- One half of the housing of a drone's slide-in lithium pack; the other half closes it at the plane z = 0. x runs along the pack, front negative; y up; mm.
- Inside: pouch cells from x = -71 to 83.4, y = ±40.2, 22.2 deep on this side, with a 2.5 foam pad behind them for swelling. Cells weigh 1.23 kg.
- Plug in the front face at y = -24.3: 22 wide across the seam, 8 high, held by two collars 2.3 apart, the outer one on the front face.
- The bay has a floor at y = -45.3 and a roof at y = 45.7. Its rails, 2.3 high, stand 4.2 apart at the front and 4.6 behind, centred on the seam.
- A post may stand 26.4 from the seam.
- Pulled out by hand at the rear. A cell fault must not set the housing alight.
- Two a drone, 16,000 a year.

Lithium cells decide the material: flame-retardant PC-ABS, which also welds to the other half and so needs no screws. A shallow tray moulds with a straight pull.

The tray is 172 × 85.6 mm and 26 mm deep, or 26.35 mm over its grip ridges, inside the post's 26.4 mm. Side walls are 2 mm, to suit the plug's collars, and the floor is 1.6 mm. That leaves 24.4 mm for 22.2 mm of cell and a 2.5 mm pad, so the foam is squeezed 0.3 mm and holds the cells still.

Half of a guide rib, 2 mm thick, runs along top and bottom at the seam. With its twin it makes 4 mm, which runs in the rails. It stands 2.5 mm proud, so the pack rests on it, and its front is pointed to find the rails. A step 1.3 mm deep inside the rim locates the other half for welding. Four low ridges near the rear give the fingers a grip.

The model, in CadQuery:

```python
"""Battery case."""

import math
import cadquery as cq

WALL = 1.6
PACK_AT = (33, 41, 61.3)
PACK = (52, 172, 85.6)
PACK_WALL, RIB_H, RIB_HALF, CONTACT_Z, CONTACT = 2, 2.5, 2, 37, (22, 8)


def tan(degrees):
    return math.tan(math.radians(degrees))


def outline(length, width, radius, inset=0, at=(0, 0, 0)):
    """A rounded rectangle centred on at, moved inward by inset."""
    sketch = cq.Sketch().rect(length - 2 * inset, width - 2 * inset)
    if radius:
        sketch = sketch.vertices().fillet(radius - inset).reset()
    return sketch.moved(cq.Location(cq.Vector(*at)))


def drafted(length, width, radius, z0, z1, draft=1, inset=0):
    """The outline drawn from z0 to z1, narrowing by the draft."""
    near = outline(length, width, radius, inset, (0, 0, z0))
    far = outline(length, width, radius, inset + abs(z1 - z0) * tan(draft), (0, 0, z1))
    return cq.Workplane("XY").placeSketch(near, far).loft(ruled=True)


half, rib, crest = PACK[0] / 2, PACK[1] / 2 - 10, PACK[2] / 2 + RIB_H

part = drafted(PACK[1], PACK[2], 8, 0, -half).faces("<Z").edges().fillet(5)

# the guide rib, pointed in front
nose = 6
guide = (
    cq.Workplane("XY")
    .placeSketch(
        outline(2 * rib, 2 * crest, 2.5),
        outline(2 * rib - nose, 2 * crest, 2.5, RIB_HALF * tan(1), (nose / 2, 0, -RIB_HALF)),
    )
    .loft(ruled=True)
)
part = part.union(guide)

# finger grip
grip = drafted(2, 50, 0.9, -(half - 0.5), -(half + 0.35), 10)
for k in range(4):
    part = part.union(grip.translate((PACK[1] / 2 - 12 - 5 * k, 0, 0)))

cavity = (
    drafted(PACK[1], PACK[2], 8, 0, -(half - WALL), inset=PACK_WALL)
    .faces("<Z")
    .edges()
    .fillet(5 - WALL)
)
part = part.cut(cavity)

recess = (
    cq.Workplane("XY")
    .rect(PACK[1] - 2, PACK[2] - 2)
    .extrude(-1.3)
    .edges("|Z")
    .fillet(7)
)
part = part.cut(recess)

plug_notch = drafted(8, CONTACT[1] + 0.3, 0, 2, -(CONTACT[0] / 2 + 0.05), 0.55)
part = part.cut(plug_notch.translate((-PACK[1] / 2, CONTACT_Z - PACK_AT[2], 0)))

result = part
```
